Inside the waist drive of a climbing robot, this part joins motor, brake and reducer input while a cable tube turns slowly through its middle. Measured from the rear end, it carries:

- an encoder ring of 24 mm bore, bonded, 0 to 5.7 mm
- a brake hub of 24 mm bore that grips from 17.6 to 22.1
- a 6805 bearing (25 mm bore) from 24.2 to 31.2
- a bonded rotor of 27.5 mm bore from 32.2 to 53.7
- the reducer's input hub from 54.7, which grips at 24 mm bore from 65.2 to 72.2, with a 30 mm bore bearing on its outside that also needs a stop at 54.7

The tube is 17.95 mm across and is steadied at the rear end by a pressed bush 20.03 mm outside and 8 long. Torque reaches about 4 N·m at 800 rpm. 50 are needed a year.

Five pieces have to run true on one hollow part, and three of them are pressed on. I turn it from 42CrMo4 as sold, about 30 HRC, and grind the seats between centres. Steel keeps the press fits tight over a thin wall.

The bore is 19 mm, which leaves 0.5 a side round the tube. It opens to 20 for the bush over the last 8 mm. With 24.03 outside, the wall at the input hub is 2.5 mm, and 4 N·m gives only about 2.4 MPa of shear.

The diameters step up from each end so that every piece slides freely to its own seat. From the rear they are 23.94 for glue, 24.03 for the brake hub, 25.01 for the bearing and 27.44 under the rotor. A short taper leads the brake hub onto its seat. A collar 32.5 across and 1 mm wide stops the rotor on one side, and the input hub and its bearing on the other.

The part in FreeCAD (millimetres):

```python
"""Rotor shaft W, along z: its rear end lies at z = -98.7, and its input end at z = -26.5."""

import FreeCAD as App
import Part
from FreeCAD import Vector

BREAK = 0.3  # turned edges; the bearing's seat stays square, and the ring's own rounded edge leads it on
PRESS = 0.03  # interference of a pressed hub
SEAT = 0.01  # interference of a bearing's ring
BOND = 0.06  # glue gap, on the diameter
BEARINGS = {6802: (15, 24, 5), 6803: (17, 26, 5), 6805: (25, 37, 7), 6806: (30, 42, 7), 6005: (25, 47, 12), 6007: (35, 62, 14)}

length = 54  # of the reducer's case, from the output face; the wave generator's hub stands out behind it
stator_length = 27
brake_length = 19
bearing = 6805  # on the rotor's shaft
front_bearing = 6806  # on the wave generator's hub
face = 17  # the reducer's output flange stands this far past the seam
cup_height = 6.5
tube = 18

SEAL_WIDTH, CAM_WIDTH = 3, 7
WINDING_HEAD = 3
ENCODER_GAP = 1.3
TUBE_BUSH = 8
DISC_FACE, BRAKE_SEAT = 2.1, 4.5  # the brake's hub is tight over this length only, 9.6 clear of that bush

shaft = BEARINGS[bearing][0]
bearing_width = BEARINGS[bearing][2]
hub = BEARINGS[front_bearing][0]
shaft_end = shaft - 1
shaft_middle = shaft + 2.5
z_housing = face - length
z_cam = z_housing + SEAL_WIDTH + 0.5  # the wave generator's shoulder
z_bearing = z_housing - bearing_width
z_stator = z_bearing + 2  # both bearings reach in under the end turns
z_tail = z_stator - stator_length
z_rear = z_tail + 1.5
z_brake = z_rear - bearing_width
z_cup = z_brake - brake_length
z_board = z_cup - cup_height


def half_section(points):
    """A face through (diameter, z) points, to be revolved about z."""
    corners = [Vector(d / 2, 0, z) for d, z in points]
    return Part.Face(Part.makePolygon(corners + corners[:1]))


def broken(points, size=BREAK):
    """A closed (diameter, z) outline, drawn counter-clockwise, with its square outside corners chamfered, save at steps under 2.2 x size."""
    out = []
    for a, b, c in zip(points[-1:] + points[:-1], points, points[1:] + points[:1]):
        u = Vector((b[0] - a[0]) / 2, b[1] - a[1], 0)
        v = Vector((c[0] - b[0]) / 2, c[1] - b[1], 0)
        shortest = min(u.Length, v.Length)
        u.normalize()
        v.normalize()
        if shortest > 2.2 * size and u.cross(v).z > 0.99:
            out += [(b[0] - 2 * size * u.x, b[1] - size * u.y), (b[0] + 2 * size * v.x, b[1] + size * v.y)]
        else:
            out.append(b)
    return out


def steps(*row):
    """z, diameter, z, diameter, ..., z with z rising, as (diameter, z) points."""
    return [(row[k], row[k + way]) for k in range(1, len(row), 2) for way in (-1, 1)]


def turned(outside, inside):
    """The section of a round piece between its outside and its bore, both listed with z rising."""
    return half_section(broken(outside + inside[::-1]))


def make_rotor_shaft():
    """Hollow, with ground seats for the rear bearing, the wave generator and the brake's hub, and a bore for the cable tube's bush."""
    z0, z1 = z_board + ENCODER_GAP, z_cam + CAM_WIDTH
    relief = steps(z0, shaft_end - BOND, z_brake - DISC_FACE - BRAKE_SEAT - 0.5)  # over the bush, and for the bonded encoder ring; a taper leads on to the brake's seat
    outside = relief + steps(z_brake - DISC_FACE - BRAKE_SEAT, shaft_end + PRESS,
                             z_brake - DISC_FACE, shaft + SEAT,
                             z_rear, shaft_middle - BOND,
                             z_stator - WINDING_HEAD, hub + 2.5,
                             z_bearing, shaft_end + PRESS, z1)
    inside = steps(z0, tube + 2, z0 + TUBE_BUSH, tube + 1, z1)
    return turned(outside, inside).revolve(Vector(0, 0, 0), Vector(0, 0, 1), 360)


result = make_rotor_shaft()
Part.show(result)
```
